We need the lower deck of a six-legged walking robot. It steadies the feet of six hip joints and carries the battery gear. Datum: centre of the upper face, +y aft, in mm.

- Hip axes at (±65, 0) and (±40, ±75). Each has a flanged ball bearing, 8 mm outside and 4 mm wide, pushed in from below. Its outer ring must slide up and down. Side load is 17 N in walking, and about 40 N with a foot set far out.
- Four M3 pillars above, at (±25, ±48).
- Battery tray: M3 studs at (0, -3.5) and (0, 46.5).
- A 12 mm strap passes down both sides of the 35 mm wide pack, centred on y = 21.5.
- Regulator: M3 screws at (±18, -31).
- Fuse holder: a 2.5 mm cable tie passes through at (-32, -4) and (-19, -4).

The hips turn 0.9 mm above the plate. It must fit a 200 x 180 mm carton. Use is indoors. We build 800 a year.

The six bearings settle this plate: they need true, smooth seats, and everything else is clearance holes. I take 3 mm aluminium 5052-H32, laser cut, since 800 a year doesn't justify a blanking tool.

A laser edge is too rough for a ring that must slide. The seats are therefore cut small, reamed to 8.03 mm in a jig and masked during anodising. That gives an 8 mm bearing 0.03 mm of play.

Each hip gets a lobe of 12.5 mm radius, which leaves 8.5 mm of metal round the seat. Hollow arcs of 36 and 37 mm radius join the lobes. The outline is 155 x 175 mm and fits the carton.

The strap runs through two 17 x 3 mm slots at x = ±18, close against the pack. Screws and ties pass through 3.2 mm holes, and the tray's studs through 3.4 mm, so that the tray drops in easily. One hole at y = -38 and a row of three at y = -57 aren't used.

CAD program (CadQuery, mm):

```python
"""Lower plate."""

import math
import cadquery as cq

PLATE_T = 3
M3_HOLE = 3.2
MIDDLE_HIP, CORNER_HIP, LOBE_R = (65, 0), (40, 75), 12.5
SIDE_BAY_R, END_BAY_R = 36, 37
PILLAR_AT = (25, 48)
END_ROW_Y, END_ROW_PITCH, KEEL_HOLE_Y = 57, 7, 38
BEARING_SEAT = 8.03
PACK_SIZE = (35, 72, 27)
PACK_Y = 21.5
STUD_PITCH = 50
STUD_HOLE = 3.4
REGULATOR_Y = -31
REGULATOR_SCREWS = 36
FUSE_BASE = (12, 16, 22)
FUSE_AT = (-25.5, -4)
STRAP_T = 1
STRAP_SLOT = (17, 3)
TIE_T = 1


def toward(a, b, distance):
    """The point at that distance from a, in the direction of b."""
    return a + (b - a).normalized() * distance


def corners(x, y):
    return [(i * x, j * y) for i in (-1, 1) for j in (-1, 1)]


def pair(x, y, pitch):
    """Two points side by side about (x, y)."""
    return [(x + side * pitch / 2, y) for side in (-1, 1)]


def hip_at(side, row):
    x, y = CORNER_HIP if row else MIDDLE_HIP
    return cq.Vector(side * x, row * y, 0)


LOBES = [hip_at(*place) for place in ((1, -1), (1, 0), (1, 1), (-1, 1), (-1, 0), (-1, -1))]
STUDS = [(0, PACK_Y + end * STUD_PITCH / 2) for end in (-1, 1)]


def plate_outline():
    """Six lobes joined by hollow bays."""
    bays = []
    for a, b in zip(LOBES, LOBES[1:] + LOBES[:1]):
        radius = END_BAY_R if a.y == b.y else SIDE_BAY_R
        rise = math.sqrt((radius + LOBE_R) ** 2 - ((b - a).Length / 2) ** 2)
        middle = (a + b) * 0.5
        outward = (b - a).normalized().cross(cq.Vector(0, 0, 1))
        bay = middle + outward * rise
        bays.append((bay, toward(bay, middle, radius)))
    start = toward(LOBES[0], bays[-1][0], LOBE_R)
    outline = cq.Workplane("XY").moveTo(start.x, start.y)
    for k, lobe in enumerate(LOBES):
        bay, bay_middle = bays[k]
        outline = outline.threePointArc(
            toward(lobe, lobe * 2, LOBE_R), toward(lobe, bay, LOBE_R)
        ).threePointArc(bay_middle, toward(LOBES[(k + 1) % 6], bay, LOBE_R))
    return outline.close()


plate = (
    plate_outline()
    .extrude(-PLATE_T)
    .pushPoints([(lobe.x, lobe.y) for lobe in LOBES])
    .hole(BEARING_SEAT)
    .pushPoints(corners(*PILLAR_AT) + [(0, -KEEL_HOLE_Y)])
    .hole(M3_HOLE)
    .pushPoints([(i * END_ROW_PITCH, -END_ROW_Y) for i in (-1, 0, 1)])
    .hole(M3_HOLE)
    # battery strap
    .pushPoints(pair(0, PACK_Y, PACK_SIZE[0] + STRAP_T))
    .slot2D(*STRAP_SLOT, angle=90)
    .cutBlind(-PLATE_T)
    # pack tray
    .pushPoints(STUDS)
    .hole(STUD_HOLE)
    # fuse holder's tie
    .pushPoints(pair(*FUSE_AT, FUSE_BASE[0] + TIE_T))
    .hole(M3_HOLE)
    # regulator
    .pushPoints(pair(0, REGULATOR_Y, REGULATOR_SCREWS))
    .hole(M3_HOLE)
)

result = plate
```
